This gear turns a toy motor's drive through a right angle and passes it on to a spur wheel.

- Datum: its own axis, and the plane through the motor's axis square to it; the crown's teeth lie on the minus side.
- Driver: acetal pinion, 8 teeth, module 0.5, 20°, shift +0.35, tip radius 2.55 mm, covering radii 3.4 to 8.4 mm from this axis.
- Driven: acetal wheel, 32 teeth, module 0.5, shift -0.5, 10 mm away, from -1.1 to +1.1 mm, tip radius 8.35 mm.
- It runs loose on a fixed 2 mm steel pin, between bosses at -4.25 and +1.95 mm.
- 4,500 rpm in, about 1,290 rpm out, both ways; 5.3 mN·m when the motor stalls.
- Greased, indoors. 200,000 a year.

The speeds ask for 3.5 to 1, so the crown has 28 teeth. The wheel's 32 teeth at 10 mm centres leave 8 for the spur pinion. I mould both in one piece, which needs no joint to carry torque, and in PA6, because both partners are acetal and unlike plastics wear less.

The crown's teeth run from 6.7 to 7.9 mm radius. Below about 6.6 mm the driver would have to roll inside its base circle, where it has no involute. At 7.9 mm the tips are already down to 0.16 mm wide.

The tips lie at -1.65 mm, 0.9 mm deep in the driver, and clear the spur wheel by 0.55 mm. The roots leave the driver 0.2 mm. A 1.35 mm plate backs the teeth.

The spur pinion has a shift of +0.5 to match the wheel. At stall it carries 5.3 / 2 = 2.6 N. The bore is 2.12 mm. End play is 0.15 mm away from the driver. Toward it the teeth close up before the boss is reached: at 7.9 mm radius the flanks slope by 33.6°, so the backlash of 0.12 mm is gone after 0.12 / (2 × tan 33.6°) = 0.09 mm. Flanks as steep as that don't wedge, and the driver's thrust pushes the gear back onto the boss at -4.25 mm.

The part in build123d (millimetres):

```python
"""Crown gear."""

import math
from functools import cache
from build123d import *

DRAFT = 0.7  # degrees, the default of post(); not used here, where plate and bore are straight
LEAD = 0.3  # the default of lead_in(); not used here, where the bore has GEAR_LEAD
MODULE = 0.5
PRESSURE = 20
PINION_TEETH = 8
CROWN_TEETH = 28
MOTOR_PINION = (PINION_TEETH, 0.35, 2.55, 1.55, 0.05, 0)
PINION = (PINION_TEETH, 0.5, 2.7, 1.55, 0, -0.05)
CROWN_IN, CROWN_OUT, CROWN_BACKLASH = 6.7, 7.9, 0.12
CROWN_TIP, CROWN_ROOT, CROWN_BACK = -1.65, -2.75, -4.1  # z of the crown's faces; its teeth stay in mesh when it backs onto its boss
CROWN_END = 1.8
GEAR_BORE = 2.12
GEAR_LEAD = 0.15
FLAT = Plane.XY
sin, cos, tan = [lambda a, f=f: f(math.radians(a)) for f in (math.sin, math.cos, math.tan)]


def post(plane, at, d, z0, z1, draft=DRAFT):
    """A round boss or bore along the plane's normal: d at z0, narrowing toward z1 (widening, if draft is negative)."""
    start = Plane(plane.from_local_coords((*at, z0)), x_dir=plane.x_dir, z_dir=plane.z_dir * math.copysign(1, z1 - z0))
    length = abs(z1 - z0)
    return Solid.make_cone(d / 2, d / 2 - length * tan(draft), length, start) if draft else Solid.make_cylinder(d / 2, length, start)


def lead_in(plane, at, d, z, way, size=LEAD):
    """The chamfer of a bore that starts at z and runs that way."""
    return post(plane, at, d + 2 * size, z, z + way * (size + 0.1), 45)


def half_tooth(form, r):
    """Half the angle, in degrees, of an involute tooth at radius r."""
    teeth, shift, _, _, thinning, _ = form
    pitch_r = MODULE * teeth / 2
    involute = lambda a: math.tan(a) - a
    thick = MODULE * (math.pi / 2 + 2 * shift * tan(PRESSURE)) - thinning
    return math.degrees(thick / 2 / pitch_r + involute(math.radians(PRESSURE)) - involute(math.acos(min(pitch_r * cos(PRESSURE) / r, 1))))


@cache
def gear_outline(form):
    teeth, _, tip, root, _, gain = form
    base = MODULE * teeth / 2 * cos(PRESSURE)
    at = lambda k, r, way: Vector(r, 0).rotate(Axis.Z, 360 * k / teeth + way * (half_tooth(form, r) + (r == root) * math.degrees(gain / root)))
    edges = []
    for k in range(teeth):
        for way in (1, -1):
            edges.append(Edge.make_line(at(k, root, way), at(k, base, way)))
            edges.append(Edge.make_spline([at(k, base + (tip - base) * (i / 4) ** 2, way) for i in range(5)]))
        edges += [Edge.make_line(at(k, tip, -1), at(k, tip, 1)), Edge.make_line(at(k, root, 1), at(k + 1, root, -1))]
    return Face(Wire(edges))


def crown_tooth_section(r):
    """At each radius the crown's tooth is the rack that the pinion rolls on there."""
    rolling = r * PINION_TEETH / CROWN_TEETH
    slope = math.tan(math.acos(MODULE * PINION_TEETH / 2 * cos(PRESSURE) / rolling))
    thick = rolling * math.radians(360 / PINION_TEETH - 2 * half_tooth(MOTOR_PINION, rolling)) - CROWN_BACKLASH
    half = lambda z: thick / 2 - (z + rolling) * slope
    return Wire.make_polygon([(r, way * half(z), z) for way, z in ((1, CROWN_ROOT), (1, CROWN_TIP), (-1, CROWN_TIP), (-1, CROWN_ROOT))])


with BuildPart() as gear:
    add(post(FLAT, (0, 0), 2 * CROWN_OUT + 0.4, CROWN_BACK, CROWN_ROOT, 0))
    with PolarLocations(0, CROWN_TEETH):
        add(Solid.make_loft([crown_tooth_section(r) for r in (CROWN_IN, CROWN_OUT)], ruled=True))
    extrude(FLAT.offset(CROWN_ROOT) * gear_outline(PINION), amount=CROWN_END - CROWN_ROOT, dir=(0, 0, 1))
    add([post(FLAT, (0, 0), GEAR_BORE, CROWN_BACK, CROWN_END, 0), lead_in(FLAT, (0, 0), GEAR_BORE, CROWN_END, -1, GEAR_LEAD)], mode=Mode.SUBTRACT)

result = gear.part
```
